Each driven wheel of a transport robot turns on two thin-section ball bearings, 85 × 110 × 13 mm, which sit side by side on an 85 mm axle seat. Their outer rings are held exactly 5 mm apart by a ring in the hub. The inner rings need the same distance, or the bearings are strained sideways.

Design what keeps the inner rings apart. It must slide over the seat by hand and touch neither the seals, which begin at 93 mm diameter, nor anything that turns with the hub. When a loaded wheel scrubs sideways, up to 1.6 kN may pass from one inner ring to the other. The space is closed and greased. Two go into each robot, 300 a year.

A plain turned ring, 5 mm long, matches the distance between the outer rings. The bore of 85.2 mm slides freely over the 85 mm seat. The outside is 91 mm, so the ring stays 1 mm clear of the seals all round.

With 0.5 mm chamfers on its edges and 1 mm corners on the bearings, each face still bears from 87 to 90 mm diameter, about 417 mm². The side load presses there with 1,600/417 = 4 MPa, so strength does not choose the material. I take free-cutting steel because the ring is turned and parted from tube in one chucking, which also keeps its faces parallel. Zinc plating protects it in stock.

The part in build123d (millimetres):

```python
"""Axle spacer."""

from build123d import *

WHEEL_BEARING = (85, 110, 13)
WHEEL_BEARING_Z = (-17, 1)
SPACER_W = WHEEL_BEARING_Z[1] - WHEEL_BEARING_Z[0] - WHEEL_BEARING[2]
AXLE_SPACER = [(85.2, 0), (91, 0), (91, SPACER_W), (85.2, SPACER_W)]


def broken(profile, size=0.5):
    """A turned profile as (radius, z), with a lead-in chamfer on each square outside corner; circlip grooves and screw holes stay sharp."""
    points, out = [Vector(d / 2, z) for d, z in profile], []
    for k, here in enumerate(points):
        before, after = here - points[k - 1], points[(k + 1) % len(points)] - here
        near = [points[(k + i) % len(points)] for i in (-2, 2)]
        groove = any(0 < here.X - p.X < 2 and 0 < abs(here.Y - p.Y) < 3.2 and q.X == p.X for p, q in zip(near, (points[k - 1], points[(k + 1) % len(points)])))
        screw_hole = here.X == min(p.X for p in points) < 6
        if size and not screw_hole and before.cross(after).Z > 0 and abs(before.dot(after)) < 1e-6 and min(before.length, after.length) > 2 * size and not groove:
            out += [here - before.normalized() * size, here + after.normalized() * size]
        else:
            out.append(here)
    return [(round(p.X, 4), round(p.Y, 4)) for p in out]


def half_section(profile, size=0.5):
    with BuildSketch(Plane.XZ) as section:
        Polygon(*broken(profile, size), align=None)
    return section.sketch


with BuildPart() as spacer:
    revolve(half_section(AXLE_SPACER), Axis.Z)

result = spacer.part
```
